The metal lid of a battery cell may take on a voltage and needs an insulating cover that also shows which pole is which. Datum: centre of the lid, x along it.

- Lid: 173.8 x 59.8 mm, corners 3 mm. A 0.1 mm film is folded about 5 mm onto its edge and must be covered.
- Two square plastic collars, 24 mm with 3 mm corners, stand 3.8 mm above the lid at x = ±61.5. The positive is at -61.5.
- A gas outlet, 28 x 17 mm with round ends, lies across the centre and must stay free.
- A code field, 13 x 16 mm at x = 32, must stay readable.
- A welded cap, 8 mm across and flush with the lid at x = -32, must be covered.
- Fitters drop tools and busbars here. Indoor cabinet, 15 years.
- 2,000,000 a year.

Tools may fall on this face, so the cover is a 0.5 mm polycarbonate sheet, which is tough, rather than a thin film. It stays well below the collars' tops. A flat part with windows is die-cut from adhesive sheet in one stroke.

The outline equals the lid's, so the sheet lies over the folded film all round. The windows for collars and gas outlet leave 0.3 mm a side, enough to place the sheet without it riding up on a collar or holding the outlet shut. Over the code and the cap the sheet is closed.

Polycarbonate and adhesive are clear, and the sheet is printed dark underneath except over the code, 13 x 16 mm with 1 mm corners, and over two marks for polarity: a cross at (-75, -22) and a bar at (75, -22), each 5 mm long with 1.6 mm strokes. There the bright lid shows through. Windows cut for code and marks would need no printing, but they would leave about 230 mm² of metal bare, and the code's would end only 11 mm from the negative collar: a fallen screwdriver or busbar corner could join pole and lid there. The sheet leaves open only the 0.3 mm gaps, which are too narrow for either, and the gas outlet. The outlet has a thin film of its own, which insulates but which a falling screwdriver can pierce, and so still join pole and lid. While fitters work above the cells, a loose insulating mat must therefore lie over the outlets; it is taken away afterwards, so that they stay free. At least 7 mm of dark print lies between each mark and the collar's window.

CAD program (build123d, mm):

```python
"""Top patch."""

from build123d import *

WIDTH = 174
DEPTH = 60
FILM = 0.1
PATCH_T = 0.5  # clear sheet, printed dark underneath except over code and marks
PATCH_GAP = 0.3  # round collars and vent
CAN_R = 3
CAN_W, CAN_D = WIDTH - 2 * FILM, DEPTH - 2 * FILM
VENT_L, VENT_W = 28, 17
PITCH = 123
COLLAR_W = 24
COLLAR_R = 3

with BuildPart() as patch:
    with BuildSketch():
        RectangleRounded(CAN_W, CAN_D, CAN_R)
        with GridLocations(PITCH, 0, 2, 1):
            RectangleRounded(COLLAR_W + 2 * PATCH_GAP, COLLAR_W + 2 * PATCH_GAP, COLLAR_R, mode=Mode.SUBTRACT)
        SlotOverall(VENT_L + 2 * PATCH_GAP, VENT_W + 2 * PATCH_GAP, rotation=90, mode=Mode.SUBTRACT)
    extrude(amount=PATCH_T)

result = patch.part
```
